A desktop robot arm needs a fixed base that holds the servo turning it; we build 200 a year for classrooms of up to 40 °C. Heights are from the board and radii from the turning axis: three M3 screws on a 75 mm circle hold it down, a Ø44 disc turns 30.3 mm up, and a Ø65 lid sits at 30 mm, placed by three Ø3 × 2 pegs and clamped by three 3 mm screws that reach 9.8 mm down, all six equally spaced on a 53 mm circle whose prints scatter by 0.3 mm. The servo (case 22.8 × 12.2 mm, ear screws 2 × 8 at 27.8 mm pitch) enters from below with its output on the axis, its ears' upper faces at 21 mm and its floor at 2.6 mm, and its lead ends in a 7.8 × 2.6 mm socket that must get out. A knock on the upright arm puts 3.6 N m on the board's screws.

Two hundred a year doesn't pay for a mould, and PLA stands 40 °C, so the cup is a PLA print. It is printed deck down, which gives the turning disc a smooth face to meet.

The cup is Ø65 with a 3 mm wall and a 4 mm deck. Under the deck, a 35 × 17.4 mm pedestal brings the servo's seat down to 21 mm and gives its screws 6.5 mm deep pilots. Three Ø8 bosses, which end 11 mm below the deck's top, take the lid's screws.

The pegs get radial slots, 3.4 wide and 4.2 mm long. The flanks centre the lid, and the length takes up the scatter in the peg circle.

Three feet stand out 10 mm, midway between the bosses. Their counterbores leave 3 mm under each screw head. The lead's hole is Ø9, as the socket measures 8.2 mm across its corners. Six slots through the wall are vents.

CAD program (CadQuery, mm):

```python
"""Base cup."""

from math import hypot
import cadquery as cq

RUN = 0.3  # between printed faces that slide
PASS = 0.6  # between pieces that pass without touching
SEAT = 0.2  # a side, between a peg and its slot's flanks
LEAD_IN = 0.4
SERVO_L, SERVO_W = 22.8, 12.2
SERVO_UP = 6.8
SERVO_NOSE = 6.1  # output to the nearer end
SERVO_MID = SERVO_NOSE - SERVO_L / 2
EAR_T = 2.5
EAR_PITCH = 27.8
EAR_NEAR, EAR_FAR = SERVO_MID + EAR_PITCH / 2, SERVO_MID - EAR_PITCH / 2
COLLAR_H = 4
COLLAR_TOP = SERVO_UP + COLLAR_H
COLLAR_REACH = COLLAR_TOP - EAR_T  # from the ears' seat
WINDOW_L, WINDOW_W = SERVO_L + 0.5, SERVO_W + 0.5  # the servo's cut-out
HORN_TOP = 4.2
PILOT = 2.4
EAR_PILOT, EAR_PILOT_DEPTH = 1.6, 6.5
BASE_D, CUP_H = 65, 30
CUP_WALL, DECK_T = 3, 4
FOOT_ANGLES = (60, 180, 300)
FOOT_W, FOOT_H, FOOT_OUT, FOOT_TOE, FOOT_ROOT = 10, 10, 10, 3, 1
TABLE_PCD, TABLE_HOLE, TABLE_BORE = 75, 3.5, 6.5
VENT_W, VENT_L, VENT_Z, VENT_BESIDE, VENT_SPREAD = 2.5, 15, 13.5, 21, 9.5  # the last two in degrees
LEAD_HOLE_D, LEAD_HOLE_Z, LEAD_HOLE_ANGLE = 9, 10.5, 325
BOSS_D, BOSS_H = 8, 11
PEDESTAL_L, PEDESTAL_W = 35, 17.4
LID_PCD = 53
PEG_D, PEG_H = 3, 2
PEG_SLOT_L, PEG_SLOT_W = PEG_D + 2 * PASS, PEG_D + 2 * SEAT
ROTOR_POCKET = 3.2
ROTOR_LIFT = RUN  # off the deck, so that its screw can't draw it down tight
ROTOR_Z = CUP_H + ROTOR_LIFT
BASE_SERVO_SEAT = ROTOR_Z + ROTOR_POCKET - HORN_TOP - COLLAR_REACH


def servo_seat(depth, ears):
    """Window and pilot holes for a servo whose ears bear on z = 0 and whose output points up through it."""
    w = WINDOW_W / 2
    window = (
        cq.Workplane("YZ", origin=(SERVO_MID, 0, 0))
        .polyline([(-w - LEAD_IN, 0), (w + LEAD_IN, 0), (w, LEAD_IN), (w, depth), (-w, depth), (-w, LEAD_IN)])
        .close()
        .extrude(WINDOW_L / 2, both=True)
    )
    pilots = cq.Workplane().pushPoints([(x, 0) for x in ears]).circle(EAR_PILOT / 2).extrude(EAR_PILOT_DEPTH)
    return window.union(pilots)


BASE_SEAT = cq.Location((0, 0, BASE_SERVO_SEAT), (0, 0, 1), LEAD_HOLE_ANGLE)

radius = BASE_D / 2

# Three sloped feet, rounded into the wall
cup = (
    cq.Workplane()
    .circle(radius)
    .extrude(FOOT_H)
    .polarArray(radius, FOOT_ANGLES[0], 360, 3)
    .rect(2 * FOOT_OUT, FOOT_W)
    .extrude(FOOT_H)
)
cup = (
    cup.edges("|Z")
    .filter(
        lambda e: e.Center().x < radius - FOOT_ROOT
        and hypot(e.Center().x, e.Center().y) < radius + FOOT_ROOT
    )
    .fillet(FOOT_ROOT)
)
slope = (
    cq.Workplane("XZ")
    .polyline([(radius, FOOT_H), (radius + FOOT_OUT, FOOT_TOE), (radius + FOOT_OUT, FOOT_H)])
    .close()
    .extrude(FOOT_W, both=True)
)
for angle in FOOT_ANGLES:
    cup = cup.cut(slope.rotate((0, 0, 0), (0, 0, 1), angle))
cup = (
    cup.copyWorkplane(cq.Workplane("XY", origin=(0, 0, FOOT_H)))
    .polarArray(TABLE_PCD / 2, FOOT_ANGLES[0], 360, 3)
    .cboreHole(TABLE_HOLE, TABLE_BORE, FOOT_H - FOOT_TOE)
)
cup = cup.union(cq.Workplane().circle(radius).extrude(CUP_H))
cup = cup.cut(cq.Workplane().circle(radius - CUP_WALL).extrude(CUP_H - DECK_T))

vent = (
    cq.Workplane("YZ", origin=(radius, 0, VENT_Z))
    .slot2D(VENT_L, VENT_W, 90)
    .extrude(-2 * CUP_WALL)
)
for angle in FOOT_ANGLES:
    for way in (-1, 1):
        cup = cup.cut(vent.rotate((0, 0, 0), (0, 0, 1), angle - VENT_BESIDE + way * VENT_SPREAD / 2))
lead_hole = (
    cq.Workplane("YZ", origin=(radius, 0, LEAD_HOLE_Z))
    .circle(LEAD_HOLE_D / 2)
    .extrude(-2 * CUP_WALL)
)
cup = cup.cut(lead_hole.rotate((0, 0, 0), (0, 0, 1), LEAD_HOLE_ANGLE))

# Servo pedestal and screw bosses under the deck
pedestal = (
    cq.Workplane(cq.Plane(BASE_SEAT))
    .center(SERVO_MID, 0)
    .rect(PEDESTAL_L, PEDESTAL_W)
    .extrude(CUP_H - BASE_SERVO_SEAT)
)
cup = cup.union(pedestal)
cup = cup.cut(servo_seat(CUP_H - BASE_SERVO_SEAT, (EAR_NEAR, EAR_FAR)).val().moved(BASE_SEAT))
deck = cq.Workplane("XY", origin=(0, 0, CUP_H))
cup = cup.union(deck.polarArray(LID_PCD / 2, 0, 360, 3).circle(BOSS_D / 2).extrude(-BOSS_H))
cup = cup.copyWorkplane(deck).polarArray(LID_PCD / 2, 0, 360, 3).hole(PILOT, BOSS_H)

# Radial slots for the lid's pegs: their flanks centre the lid, and their length takes up the two prints' shrinkage
cup = (
    cup.copyWorkplane(deck)
    .polarArray(LID_PCD / 2, FOOT_ANGLES[0], 360, 3)
    .slot2D(PEG_SLOT_L, PEG_SLOT_W)
    .cutBlind(-PEG_H - LEAD_IN)
)

# Lead-ins at the mouths of the screw holes and peg slots
cup = (
    cup.edges()
    .filter(
        lambda e: e.BoundingBox().zmin > CUP_H - LEAD_IN / 2
        and hypot(e.Center().x, e.Center().y) > LID_PCD / 2 - PEG_SLOT_L
    )
    .chamfer(LEAD_IN)
)

result = cup
```
